One nut at the front of the pump's shaft clamps all three impellers, and it needs a washer that passes its force to the first of them. The datum is the front face of that impeller's hub plate. The plate is 1 mm thick, with a 12 mm bore that has flats 9 mm apart, and a 16 mm spacer supports it from behind. The shaft's matching part, 11.9 mm across, ends 1 mm ahead of the datum; from there an M8 thread runs on to 15.8 mm. The lock nut is 13 mm across flats and 9.2 mm high, and is tightened to 8 N m. Incoming water flows past through the impeller's 32 mm eye, so don't block it. The washer sits in cold drinking water all its life. Yearly need: 20,000.

A flat washer wouldn't work here: it would land on the end of the shaft's thick part, 1 mm ahead of the impeller, and the impellers would stay loose. The washer therefore has a recess in its rear face, 12.2 mm across and 2 mm deep, that spans the shaft's end with 1 mm to spare.

The nut pulls with about 8/(0.2 x 0.008) = 5 kN. The washer passes this on through a ring from 12.2 to 16 mm, at 5,000/84 = 60 MPa. Its outside matches the spacer, so the thin hub plate is squeezed between equal rings, and it leaves 8 mm all round in the eye.

The total thickness is 4 mm. That leaves a 2 mm floor under the nut, sheared at no more than 5,000/(π x 12.2 x 2) = 65 MPa, and the shaft still ends 2.6 mm beyond the nut. The bore is 8.4 mm. It is turned from 304 bar, for the drinking water.

CAD program (build123d, mm):

```python
"""Shaft washer. Its recess spans the end of the flats, so that the nut (8 N m) clamps the impellers."""

from build123d import *

SPACER_D = 16
WASHER_T = 4
WASHER_BORE = 8.4
WASHER_RECESS = (6.1, 2)
CUT, KEEP = Mode.SUBTRACT, Mode.INTERSECT


def make_ring(d, hole, length, flats=None):
    with BuildPart() as part:
        with BuildSketch():
            Circle(d / 2)
            add(flatted(hole, flats or d), mode=CUT)
        extrude(amount=length)
    return part.part


def flatted(d, flats):
    with BuildSketch() as sketch:
        Circle(d / 2)
        Rectangle(flats, 2 * d, mode=KEEP)
    return sketch.sketch


with BuildPart() as part:
    add(make_ring(SPACER_D, WASHER_BORE, WASHER_T))
    Hole(*WASHER_RECESS)

result = part.part
```
